A reducer in a robot's wrist is driven through a right-angle gear pair. This is the gear on the reducer's input shaft. All distances run from the crossing point of the two axes toward the reducer.

The mate has 22 straight teeth, module 4, face 15, for a ratio of 1:1. The input shaft is 22 mm in diameter from 38 to 82, where a 40 mm shoulder begins; a 0.5 shim lies on that shoulder. Its key is 6 × 6 × 32, centred at 60. A ball bearing, 65 × 100 × 18, sits on your gear and in the housing, from 63.5 to 81.5. Other gears round the crossing point reach 29 mm toward the reducer.

It runs in grease at up to 1,300 rpm with a peak of 76 N m and 0.08 mm of backlash. Number needed: 150 a year.

The thin input shaft shouldn't carry the tooth forces, 76 / 0.0387 = 2.0 kN at mid-face, so the gear itself is the bearing's journal. That makes it stout: the hub is 74 mm behind the teeth and drops to 65 for the bearing. The step of 4.5 mm is the ring's shoulder.

It is turned from 16MnCr5 bar. The teeth are milled, the keyway is broached, and after case hardening the bore and the bearing seat are ground to size.

The hub ends at 81.5 against the shim, whose thickness sets the backlash. The teeth begin 31 mm from the crossing point, just clear of the gears inside.

The 22 mm bore covers the key's whole length. At peak the keyway's side bears 6.9 kN / 65 mm² = 106 MPa, which the hardened steel takes. An M6 set screw opposite the key, at 56, holds the gear on the shaft.

The part in build123d (millimetres):

```python
"""J5 driven bevel."""

import math
from typing import NamedTuple
from build123d import *

SLIP_PLAY = 0.05
BEARING_GRIP = 0.012


def polar(radius, angle):
    return radius * math.cos(math.radians(angle)), radius * math.sin(math.radians(angle))


def evenly(count, first=0):
    return [first + 360 * k / count for k in range(count)]


PITCH = {3: 0.5, 4: 0.7, 5: 0.8, 6: 1, 8: 1.25, 10: 1.5, 12: 1.75, 16: 2}
TAP_DRILL = {3: 2.5, 4: 3.3, 5: 4.2, 6: 5, 8: 6.8, 10: 8.5, 12: 10.2, 16: 14}
DRILL_POINT = 0.3  # height of a 118 degree point, in diameters


def half_section(points):
    return Face(Wire.make_polygon([(r, 0, z) for r, z in points]))


def revolved(points):
    return Solid.revolve(half_section(points), 360, Axis.Z)


class Bore(NamedTuple):
    """Drilled holes. Each place lies at a mouth and looks out of it."""
    places: list
    d: float
    depth: float
    blind: bool = False
    tap: int = 0
    tap_depth: float = 0
    reamed: bool = False
    fine: float = 0  # the thread's pitch, where it is not the coarse one

    @property
    def drill(self):
        return self.d - (0.2 if self.d < 13 else 0.5) * self.reamed

    def cutters(self):
        side = [((self.tap or self.d) / 2, 0), ((self.tap or self.d) / 2, -self.depth)]
        if self.tap and self.blind:
            side = [side[0], (self.tap / 2, -self.tap_depth), (self.d / 2, -self.tap_depth), (self.d / 2, -self.depth)]
        elif self.reamed and self.blind:
            side += [(self.drill / 2, -self.depth)]
        hole = revolved([(0, 0), *side, (0, -self.depth - DRILL_POINT * self.drill * self.blind)])
        return [place * hole for place in self.places]


def tapped(places, size, depth, blind=False):
    return Bore(places, TAP_DRILL[size], depth + 2 * PITCH[size] * blind, blind, size, depth)


def cutters(features):
    return [solid for feature in features for solid in feature.cutters()]


def profile(outside, inside=(), edge=0.5):
    """Half section of a turned piece. Each side is its first z and then (diameter, up to z) rows; outer corners are chamfered."""
    def side(z, *rows):
        points = []
        for d, end in rows:
            points += [(d / 2, z), (d / 2, end)]
            z = end
        return points
    outer = side(*outside)
    corners = outer + (side(*inside) if inside else [(0, outer[0][1]), (0, outer[-1][1])])[::-1]
    points = []
    for before, here, after in zip(corners[-1:] + corners, corners, corners[1:] + corners[:1]):
        a, b = Vector(here) - Vector(before), Vector(after) - Vector(here)
        if here[0] and a.cross(b).Z > 0 and min(a.length, b.length) > 1.6 + edge:
            points += [tuple(Vector(here) - a.normalized() * edge)[:2], tuple(Vector(here) + b.normalized() * edge)[:2]]
        else:
            points.append(here)
    return points


def slot(x0, x1, radius):
    ends = [Edge.make_three_point_arc((x, -way * radius), (x + way * radius, 0), (x, way * radius)) for x, way in ((x0, -1), (x1, 1))]
    return Face(Wire([ends[0], Edge.make_line(ends[0] @ 1, ends[1] @ 0), ends[1], Edge.make_line(ends[1] @ 1, ends[0] @ 0)]))


class Key(NamedTuple):
    """DIN 6885 parallel key, on the +x side of its shaft."""
    width: float
    height: float
    length: float
    sunk: float

    def top(self, shaft):
        return shaft / 2 - self.sunk + self.height

    def way(self, shaft, z0, z1):
        return Solid.make_box(self.top(shaft) + 0.2, self.width, z1 - z0, Plane((0, -self.width / 2, z0)))

    def place(self, shaft, z):
        return Location(Plane((shaft / 2 - self.sunk, 0, z), (0, 0, 1), (1, 0, 0)))

    def solid(self):
        half = (self.length - self.width) / 2
        return Solid.extrude(slot(-half, half, self.width / 2), (0, 0, self.height))


WRIST_MOTOR_KEY = Key(6, 6, 32, 3.5)
PRESSURE_ANGLE = 20
BEVEL_BACKLASH = 0.04
SHIM = 0.5  # DIN 988, behind each bevel gear; its thickness is picked to set that gear's cone distance and backlash


def tooth_half_angle(module, teeth, radius, backlash):
    involute = lambda angle: math.tan(angle) - angle
    pitch_r = module * teeth / 2
    base_r = pitch_r * math.cos(math.radians(PRESSURE_ANGLE))
    return (math.pi * module / 2 - backlash) / (2 * pitch_r) + involute(math.radians(PRESSURE_ANGLE)) - involute(math.acos(min(base_r / radius, 1)))


class Mitre(NamedTuple):
    module: float
    teeth: int
    face: float

    @property
    def cone(self):
        return self.module * self.teeth / math.sqrt(2)

    @property
    def toe(self):
        return 1 - self.face / self.cone

    def on_back_cone(self, height, size=1):
        return (self.cone + height) * size / math.sqrt(2), (self.cone - height) * size / math.sqrt(2)

    def rim(self):
        """Half section of the toothed rim: toe root, toe tip, heel tip, heel root."""
        tip, root = self.module, -1.7 * self.module
        return [self.on_back_cone(root, self.toe), self.on_back_cone(tip, self.toe), self.on_back_cone(tip), self.on_back_cone(root)]

    def gap_edges(self):
        """Flank, full-round root and flank of the gap on +x, in the plane that touches the back cone."""
        virtual, normal = self.teeth * math.sqrt(2), Vector(1, 0, 1).normalized()
        half = lambda h: math.pi / virtual - tooth_half_angle(self.module, virtual, self.cone + h, BEVEL_BACKLASH)

        def point(height, way):
            r, z = self.on_back_cone(height)
            ray = Vector(*polar(r, math.degrees(way * half(height) * math.sqrt(2))), z)
            return ray * (self.cone / ray.dot(normal))
        heights = [self.module * k for k in (-0.8, -0.4, 0, 0.4, 0.8, 1.2)]
        flanks = [Edge.make_spline([point(h, way) for h in heights]) for way in (1, -1)]
        bottom = point(heights[0] - half(heights[0]) * (self.cone + heights[0]) * 0.9, 0)
        return flanks[0], Edge.make_three_point_arc(flanks[0] @ 0, bottom, flanks[1] @ 0), flanks[1]

    def gaps(self):
        left, root, right = self.gap_edges()
        over = Vector(1, 0, -1) * self.module
        mouth = Wire.make_polygon([left @ 1, left @ 1 + over, right @ 1 + over, right @ 1], close=False)
        wire = Wire([left, root, right, *mouth.edges()])
        gap = Solid.make_loft([wire.transform_geometry(Matrix([[k, 0, 0, 0], [0, k, 0, 0], [0, 0, k, 0], [0, 0, 0, 1]])) for k in (self.toe - 0.08, 1.06)], ruled=True)
        return [Rot(0, 0, angle) * gap for angle in evenly(self.teeth, 180 / self.teeth)]


class Hub(NamedTuple):
    """A keyed bore from z0 to z1, with a set screw opposite the key."""
    bore: float
    outer: float
    key: Key
    z0: float
    z1: float
    screw: int
    screw_z: float
    screw_length: int
    play: float = SLIP_PLAY

    def thread(self):
        mouth = Location(Plane((-self.outer / 2, 0, self.screw_z), (0, 0, 1), (-1, 0, 0)))
        return tapped([mouth], self.screw, (self.outer - self.bore) / 2 + 2)

    def cutters(self):
        return [self.key.way(self.bore, self.z0, self.z1), *self.thread().cutters()]

    def screw_place(self):
        top = -(self.bore - self.play) / 2 - self.screw_length
        return Location(Plane((top, 0, self.screw_z), (0, 0, 1), (-1, 0, 0)))


def turned(section, *features, teeth=None):
    with BuildPart() as part:
        revolve(half_section(section), Axis.Z)
        if features:
            add(cutters(features), mode=Mode.SUBTRACT)
        if teeth:
            add(teeth.gaps(), mode=Mode.SUBTRACT)
    return part.part


LARGE_MITRE = Mitre(4, 22, 15)
J5_INPUT_BEARING = (65, 100, 18)
J5_SHOULDER = 82
J5_DRIVEN_HUB = Hub(22, 74, WRIST_MOTOR_KEY, 30, J5_SHOULDER - SHIM, 6, 56, 10)
J5_INPUT_BEARING_Z = J5_DRIVEN_HUB.z1 - J5_INPUT_BEARING[2]


def mitre_section(mitre, outside, inside):
    toe_root, toe_tip, heel_tip, heel_root = mitre.rim()
    hub = profile((heel_root[1], *outside), (toe_root[1], *inside))
    first = max(k for k, p in enumerate(hub) if p[1] <= heel_root[1] + 0.51 and p[0] >= outside[0][0] / 2 - 0.01)
    return [toe_root, toe_tip, heel_tip, heel_root, (outside[0][0] / 2, heel_root[1]),
            *(p for p in hub[first + 1:] if p[1] > toe_root[1] + 0.51), (inside[0][0] / 2, toe_root[1])]


J5_DRIVEN_SECTION = mitre_section(LARGE_MITRE, [(J5_DRIVEN_HUB.outer, J5_INPUT_BEARING_Z), (J5_INPUT_BEARING[0] + BEARING_GRIP, J5_DRIVEN_HUB.z1)], [(J5_DRIVEN_HUB.bore, J5_DRIVEN_HUB.z1)])

result = turned(J5_DRIVEN_SECTION, J5_DRIVEN_HUB, teeth=LARGE_MITRE)
```
